Background: the rear skin of a hexagonal base that houses lamp electronics. It completes a front wall already in place. Rear is 90°; heights are from the lower edge.

- Spans from the middle of the face at 30° to the middle of the face at 150°, flush with the front wall at both ends.
- Fits round a deck 708 mm across flats, corners R5, top at 341 mm.
- A control pan, 290 by 150 mm inside, meets the wall's inner face, centred on the rear face 241 mm up. Its mouth must be open, but for small radii in the corners.
- A 120 mm square fan sits behind the face at 30°, centred 90 mm from that face's middle toward the rear corner, 121 mm up. Its throat is 116 mm, with M4 screws on a 105 mm square.
- Corner plates join it inside at 60° and 120°, 21 to 25 mm up.
- Carries up to 800 N from the deck's edge.
- Quantity: 50 a year, painted.

Two folds of 60 degrees and a few openings make this a laser-cut, folded sheet. I use DC01, 1.5 mm thick. It takes the fold at an inside radius of 5 mm, which follows the deck's corners, and it welds well to the pan and the neighbouring wall.

The pan's mouth becomes an opening of exactly 290 by 150 mm with R3 corners. The pan's sides then line up with the cut edge and can be welded from behind, out of sight. A strip of 25 mm stays above the opening to join the deck.

The fan gets a 116 mm hole, equal to its throat, so the sheet takes nothing from the airflow, and four 4.5 mm screw holes. The hole's edge lies 32 mm from the end of the sheet, which keeps the weld's heat and grinding away from the fan's seat.

CAD program (build123d, mm):

```python
"""Rear wall."""

from build123d import *

BASE_AF = 711
APOTHEM = BASE_AF / 2
SKIRT_Z, DECK_Z = 119, 460
WALL_H = DECK_Z - SKIRT_Z
WALL_T = 1.5
WALL_R = 5
INNER = APOTHEM - WALL_T
REAR = 90
SEAMS = (30, 150)  # butt welds in the middle of two rear faces
PANEL_R = 3
RECESS = (290, 150)
RECESS_Z = 360
FAN_AT = (30, 90, 240)
FAN_HOLES = 105
FAN_BORE = 116
CLEAR = {3: 3.4, 4: 4.5, 5: 5.5, 6: 6.6, 8: 9, 12: 12.4, 16: 16.4, 22: 22.5}


def around(angle, radius=0, z=0, along=0):
    """A place at an angle about the tower's axis, with x pointing outward."""
    return Rot(0, 0, angle) * Pos(radius, along, z)


def on_wall(face, along, z, out=0):
    """A place on the outside of a wall, with z pointing out of it and y up."""
    return Rot(0, 0, face + 90) * Pos(along, -APOTHEM - out, z) * Rot(90, 0, 0)


def grid(pitch_x, pitch_y):
    return [(i * pitch_x / 2, j * pitch_y / 2) for i in (-1, 1) for j in (-1, 1)]


def flat(places):
    return [(p.position.X, p.position.Y) for p in places]


FAN_SPOTS = grid(FAN_HOLES, FAN_HOLES)
REAR_WALL_HOLES = [(FAN_AT, FAN_BORE), *[((FAN_AT[0], FAN_AT[1] + x, FAN_AT[2] + y), CLEAR[4]) for x, y in FAN_SPOTS]]


def hexagon(apothem, corner_r):
    with BuildSketch() as sketch:
        RegularPolygon(apothem, 6, major_radius=False)
        fillet(sketch.vertices(), corner_r)
    return sketch.sketch


def wall_section(keep):
    """The wall seen from above: what lies between the two seams (Mode.INTERSECT), or the rest (Mode.SUBTRACT)."""
    with BuildSketch() as sketch:
        add(hexagon(APOTHEM, WALL_R + WALL_T))
        add(hexagon(INNER, WALL_R), mode=Mode.SUBTRACT)
        Polygon((0, 0), *flat(around(a, BASE_AF) for a in (SEAMS[0], REAR, SEAMS[1])), align=None, mode=keep)
    return sketch.sketch


with BuildPart() as wall:
    extrude(wall_section(Mode.INTERSECT), WALL_H, dir=(0, 0, 1))
    with BuildSketch(Plane(on_wall(REAR, 0, RECESS_Z - SKIRT_Z))):
        RectangleRounded(*RECESS, PANEL_R)
    extrude(amount=-WALL_T, mode=Mode.SUBTRACT)
    for (face, along, z), d in REAR_WALL_HOLES:
        with Locations(on_wall(face, along, z - SKIRT_Z)):
            Hole(d / 2, WALL_T)

result = wall.part
```
